- A three-pivot link on a robot's elbow. It hands a level attitude on from one rod to the next, and stays level itself.
- Datum: elbow axis. Angles count from the rearward horizontal, upwards.
- Elbow: a plain bush, 8 mm outside, turns on a 5.95 mm journal.
- Rear pivot: 42 mm out at 33 degrees. An M3 screw clamps a journal against this part.
- Front pivot: 41 mm out at 142 degrees. A plain bush, 8 mm outside.
- The two rods run on opposite sides of it, with 4 mm between their facing sides.
- Forces: up to 8 N in either rod, push or pull.
- An error in the angle between the pivots tilts the load by as much.
- 1,000 a year, for dry rooms.

The angle between the two arms has to stay true, so I join the three pivots in a closed triangle, cut from one flat sheet. The bar between the front and rear pivots stops the arms from spreading.

At 8 N the bars can be slim: 4 mm wide in 2 mm aluminium 5052, with the middle left open to save weight. They run slightly outside the lines between the pivots, by 4.5 mm on the two arms and 2.5 mm on the third side. A disc of 7.5 mm radius at each corner leaves 3.5 mm round the bushes.

The 2 mm sheet leaves 1 mm to the rod on each side, which is room for a bush flange.

One laser cut places all three holes. The elbow and front seats are reamed to 8 mm and masked before anodising. The rear hole is 3.2 mm, close on its M3 screw.

The part in CadQuery (millimetres):

```python
"""Rocker."""

from math import cos, radians, sin
import cadquery as cq

T = 2  # the sheet's thickness
M3_PIVOT_HOLE = 3.2  # close clearance: it sets the rear arm's length
BUSH_D = 8
ROCKER_REAR, ROCKER_FRONT = (42, 33), (41, 142)  # length, angle


def polar(length, angle, start=(0, 0)):
    return start[0] + length * cos(radians(angle)), start[1] + length * sin(radians(angle))


EYE_R = 7.5
ROCKER_BAR, ROCKER_SETS = 4, (4.5, 2.5, 4.5)

elbow, rear, front = corners = [cq.Vector(*p) for p in ((0, 0), polar(*ROCKER_REAR), polar(*ROCKER_FRONT))]

rocker = cq.Workplane("XY").pushPoints(corners).circle(EYE_R).extrude(T)
for a, b, outward in zip(corners, corners[1:] + corners[:1], ROCKER_SETS):
    bar = (
        cq.Workplane(cq.Plane(origin=a, xDir=b - a, normal=(0, 0, 1)))
        .center(0, -outward)
        .rect((b - a).Length, ROCKER_BAR, centered=(False, True))
        .extrude(T)
    )
    rocker = rocker.union(bar)

rocker = (
    rocker.faces(">Z").workplane(origin=(0, 0, T))
    .pushPoints([elbow, front]).hole(BUSH_D)
    .faces(">Z").workplane(origin=(0, 0, T))
    .pushPoints([rear]).hole(M3_PIVOT_HOLE)
)

result = rocker
```
